The drives on a robot's outer arm need a light enclosure that lifts straight off for service. Datum: elbow axis and the frame's seam; x toward the tool.

- Frame outline at the seam: 281 mm long, 118 mm wide, with a raised lip inside.
- Tallest contents: a motor to z 127 at x 56, another to z 116 at x 105.
- Tool shaft at x 175: a 35 mm collar on it, turning and reaching 19.3 mm from the axis at its screw head, descends to z 83. A fixed cup below is 39 mm across up to z 74 and 53 mm across up to z 67.5.
- A steel connection panel fills the top and back, with its top face at z 136.5, falling backward at 32° from x 12.7. It offers M4 nuts at x 86, y ±35, and 54 mm down the slope at y ±23.5. Hoses and a cable loop from it into the shaft's top, and can be unplugged. A flexible conduit to the robot's base, 36 mm across at its nut, rises from the slope 25 mm down at y 0, and stays connected.
- Flame-retardant, coloured yellow, low mass.
- Volume: 1,200 a year.

The shape is deep, closely fitted and repeated 1,200 times a year, which justifies a mould. PC-ABS V0 gives toughness, flame resistance and colour without paint.

Everything forms along one vertical pull. The sides have 3° draft; the slot and shaft well have 1°. Walls are 2.5 mm, or 2 mm round the shaft, with small fillets where the stepped skirt meets the hood.

The nose slopes down over the shaft, so the descending collar would strike it. A well with a 42 mm bore lets the collar sink in with 3.5 mm all round, and 1.7 mm at its screw head. Its lower end surrounds the fixed cup's neck by 1.5 mm and stops 1.5 mm above the wider part, closing most of the gap without touching.

A window and a rear slot leave the connection panel visible, and let its conduit out to the back as the cover rises. Four ears reach over it for the screws. Once the lines to the shaft are unplugged and drawn aside, the cover lifts off while the panel and the wiring behind it stay.

CAD program (FreeCAD, mm):

```python
"""Cover. x and y are the brief's; z is 247 mm more than the brief's, so the seam lies at z 247."""

import FreeCAD as App
import Part
from FreeCAD import Vector
import math


def pairs(xs, y, z):
    """Points on both sides of the middle line."""
    return [Vector(x, side * y, z) for x in xs for side in (1, -1)]


def mirrored(circles):
    return [(x, -y, r) for x, y, r in reversed(circles)]


def lean(height, angle):
    return height * math.tan(math.radians(angle))


OUTER_LINK = 175
THIN = 1.52
BEND_R = 1.5
SEAM = 247
FRAME_UNDER = 221
OUTER_R = 59
OUTER_FLANK = [(202, 27.5, 17), (45, -541.5, 600)]
OUTER_PLAN = [(142, 0, 80), *OUTER_FLANK, (0, 0, OUTER_R), *mirrored(OUTER_FLANK)]
COVER_TOP, COVER_WALL, COVER_DRAFT, COVER_EDGE = 386, 2.5, 3, 4
COVER_ROOT = COVER_WALL / 2  # fillet where the ledges and the shaft well meet the hood
HOOD_FLANK = [(199, 22, 17), (54, -271.4, 330)]
HOOD_PLAN = [*HOOD_FLANK, (0.5, 0, 55), *mirrored(HOOD_FLANK)]
NOSE_ARC = [(222, 291), (165, 352), (102, COVER_TOP)]
SLOPE_X, SLOPE = 12, 32  # where the top falls away to the back, and how steeply
LEDGES, LEDGE_SPLIT, LEDGE_FALL = [(-55, 318, 6), (220, 310, 4)], 62, 7  # back and front: x, z, bevel
SHAFT_WELL_R, SHAFT_WELL_Z, WELL_WALL = 21, 316, 2
STRIPE = 41.5
STRIPE_DRAFT = 1
WINDOW = [(83, 36, 6), (0.5, 0, 42), (83, -36, 6)]
COVER_SCREW_FRONT, COVER_SCREW_BACK, EAR_R = (86, 35), (54, 23.5), 5.5  # (x, y) on the top; (way down the slope, y)
PANEL_TOP = COVER_TOP - COVER_WALL
PANEL_KNEE = SLOPE_X + lean(COVER_WALL, SLOPE / 2)
ON_TOP = App.Placement(Vector(0, 0, PANEL_TOP), App.Rotation())
ON_SLOPE = App.Placement(Vector(PANEL_KNEE, 0, PANEL_TOP), App.Rotation(Vector(0, 1, 0), -SLOPE))
# the middles of the screw holes, half way through the wall
COVER_SCREWS = [*[ON_TOP.multVec(p) for p in pairs(COVER_SCREW_FRONT[:1], COVER_SCREW_FRONT[1], COVER_WALL / 2)],
                *[ON_SLOPE.multVec(p) for p in pairs([-COVER_SCREW_BACK[0]], COVER_SCREW_BACK[1], COVER_WALL / 2)]]


def tangents(circles, z, inset):
    """For each circle of an outline: the points where the outline meets it, is half way round it and leaves it,
    and the angle it turns through on the way."""
    circles = [(x, y, r - inset) for x, y, r in circles]
    ways = [math.atan2(b[1] - a[1], b[0] - a[0]) - math.acos(round((a[2] - b[2]) / math.dist(a[:2], b[:2]), 12))
            for a, b in zip(circles, circles[1:] + circles[:1])]
    arcs = []
    for (x, y, r), come, go in zip(circles, ways[-1:] + ways, ways):
        turn = (go - come) % math.tau if r > 0 else -((come - go) % math.tau)
        points = [Vector(x + r * math.cos(a), y + r * math.sin(a), z) for a in (come, come + turn / 2, go)]
        arcs.append((*points, turn))
    return arcs


def apart(a, b):
    return a.distanceToPoint(b) > 1e-6


def outline(arcs):
    """A flat face: the arcs, joined by their tangents."""
    edges = []
    for (start, middle, end, _), following in zip(arcs, arcs[1:] + arcs[:1]):
        if apart(start, end):
            edges.append(Part.Arc(start, middle, end).toShape())
        if apart(end, following[0]):
            edges.append(Part.LineSegment(end, following[0]).toShape())
    return Part.Face(Part.Wire(edges))


def drafted(circles, height, draft, inset=0):
    """A solid that stands on the seam and leans inwards all round: cones about the circles, joined by planes."""
    low = tangents(circles, SEAM, inset)
    high = tangents(circles, SEAM + height, inset + lean(height, draft))
    faces = [outline(low), outline(high)]
    for i, (x, y, _) in enumerate(circles):
        following = (i + 1) % len(circles)
        turn = low[i][3]
        rise = Part.LineSegment(low[i][0], high[i][0]).toShape()
        faces.append(rise.revolve(Vector(x, y, 0), Vector(0, 0, math.copysign(1, turn)), math.degrees(abs(turn))))
        a, b = low[i][2], low[following][0]
        if apart(a, b):
            faces.append(Part.Face(Part.makePolygon([a, b, high[following][0], high[i][2], a])))
    shell = Part.makeShell(faces)
    shell.sewShape()
    return Part.makeSolid(shell)


def normal(face):
    """The normal in the middle of a face."""
    u0, u1, v0, v1 = face.ParameterRange
    return face.normalAt((u0 + u1) / 2, (v0 + v1) / 2)


def inside_corners(solid):
    """The edges at which two faces meet in a hollow corner."""
    corners = []
    for edge in solid.Edges:
        sides = solid.ancestorsOfType(edge, Part.Face)
        if len(sides) != 2:
            continue
        middle = edge.valueAt(edge.getParameterByLength(edge.Length / 2))
        a, b = [side.normalAt(*side.Surface.parameter(middle)) for side in sides]
        if math.degrees(a.getAngle(b)) > 30 and solid.isInside(middle + (a - b) * 0.05, 1e-6, False):
            corners.append(edge)
    return corners


def side_view(wall, reach):
    """The hood from the side, less a wall all round."""
    nose = Part.Circle(*[Vector(x, 0, z) for x, z in NOSE_ARC])
    centre, nose_r = nose.Center, nose.Radius
    front_r, back_r = 40, BEND_R + THIN + COVER_WALL
    front_z = COVER_TOP - front_r
    front = Vector(centre.x + math.sqrt((nose_r - front_r) ** 2 - (front_z - centre.z) ** 2), 0, front_z)
    back = Vector(SLOPE_X + lean(back_r, SLOPE / 2), 0, COVER_TOP - back_r)
    tip = math.atan2(NOSE_ARC[0][1] - centre.z, NOSE_ARC[0][0] - centre.x)
    brow = math.atan2(front.z - centre.z, front.x - centre.x)
    top = math.pi / 2

    arcs = []
    for middle, r, a, b in [(centre, nose_r, tip, brow), (front, front_r, brow, top),
                            (back, back_r, top, top + math.radians(SLOPE))]:
        arcs.append([middle + Vector(math.cos(t), 0, math.sin(t)) * (r - wall) for t in (a, (a + b) / 2, b)])
    start, knee = arcs[0][0], arcs[2][2]
    rest = Part.makePolygon([knee, Vector(-reach, 0, knee.z - lean(reach + knee.x, SLOPE)),
                             Vector(-reach, 0, FRAME_UNDER), Vector(start.x, 0, FRAME_UNDER), start])
    edges = [Part.Arc(*arcs[0]).toShape(), Part.Arc(*arcs[1]).toShape(),
             Part.LineSegment(arcs[1][2], arcs[2][0]).toShape(), Part.Arc(*arcs[2]).toShape(), *rest.Edges]
    return Part.Face(Part.Wire(edges))


def cover_body(wall):
    """The cover as a solid, less a wall all round: a hood with a sloping nose, and a skirt that stands out in two ledges."""
    high, reach = COVER_TOP - SEAM + 1, 2 * OUTER_R
    big = 1000
    skirts = []
    for (x, z, bevel), keep_x in zip(LEDGES, (LEDGE_SPLIT - big, LEDGE_SPLIT)):
        below = Part.makeBox(big, big, big, Vector(-big / 2, -big / 2, -big))
        below.Placement = App.Placement(Vector(x, 0, z - wall), App.Rotation(Vector(0, 1, 0), LEDGE_FALL)) * below.Placement
        skirt = drafted(OUTER_PLAN, high, COVER_DRAFT, wall).common(below).Solids[0]
        ledge = max(skirt.Faces, key=lambda f: normal(f).z)
        skirt = skirt.makeChamfer(bevel - 0.6 * wall, ledge.Edges)
        if wall:
            bevels = [e for f in skirt.Faces if 0.4 < normal(f).z < 0.95 for e in f.Edges]
            skirt = skirt.makeFillet(COVER_ROOT, [e for e in bevels if sum(e.isSame(o) for o in bevels) == 1])
        skirts.append(skirt.common(Part.makeBox(big, big, big, Vector(keep_x, -big / 2, 0))).Solids[0])

    side = side_view(wall, reach).translated(Vector(0, -reach, 0)).extrude(Vector(0, 2 * reach, 0))
    body = drafted(HOOD_PLAN, high, COVER_DRAFT, wall).common(side).Solids[0]
    flanks = [f for f in body.Faces if abs(normal(f).z - math.sin(math.radians(COVER_DRAFT))) < 1e-3]
    body = body.makeFillet(COVER_EDGE - wall,
                           [e for f in flanks for e in f.Edges if min(v.Z for v in e.Vertexes) > SEAM + 1])
    for skirt in skirts:
        body = body.fuse(skirt).removeSplitter()
    body = body.Solids[0]
    if not wall:
        body = body.makeFillet(COVER_ROOT, inside_corners(body))
    return body


def cover_openings():
    """The window for the connection panel with its four screw ears, and the slot down the back."""
    widen = lean(COVER_TOP - SEAM, STRIPE_DRAFT)
    front, bow, front_mirrored = [(x, y, r + widen) for x, y, r in WINDOW]
    half = STRIPE / 2
    corner_x = bow[0] - math.sqrt(bow[2] ** 2 - half ** 2)  # where the slot runs into the window
    plan = [front, bow, (corner_x, half, 0), (half - 2 * OUTER_R, 0, half), (corner_x, -half, 0), bow, front_mirrored]
    openings = drafted(plan, COVER_TOP - SEAM + 1, STRIPE_DRAFT)
    ears = [Part.makeCone(EAR_R - 0.4, EAR_R + 0.4, 20, p - Vector(0, 0, 10)) for p in COVER_SCREWS]
    holes = [Part.makeCone(2.8, 2.4, 22, p - Vector(0, 0, 11)) for p in COVER_SCREWS]
    return openings.cut(ears).fuse(holes)


def shaft_well(wall):
    """The tube in the cover's nose that the upper collar sinks into, or its bore."""
    high = COVER_TOP - SHAFT_WELL_Z
    return Part.makeCone(SHAFT_WELL_R + wall, SHAFT_WELL_R + wall + lean(high, 1), high,
                         Vector(OUTER_LINK, 0, SHAFT_WELL_Z))


def welled_cover(wall, well_wall, mouth_r):
    body = cover_body(wall).cut(shaft_well(well_wall))
    mouth = max([e for e in body.Edges if len(e.Vertexes) == 1], key=lambda e: e.Length)
    return body.makeFillet(mouth_r, [mouth])


def cover_skin():
    return welled_cover(0, 0, WELL_WALL)


def cover_room():
    return welled_cover(COVER_WALL, WELL_WALL, COVER_ROOT)


def make_cover():
    return cover_skin().cut(cover_room()).cut(cover_openings())


result = make_cover()
Part.show(result)
```
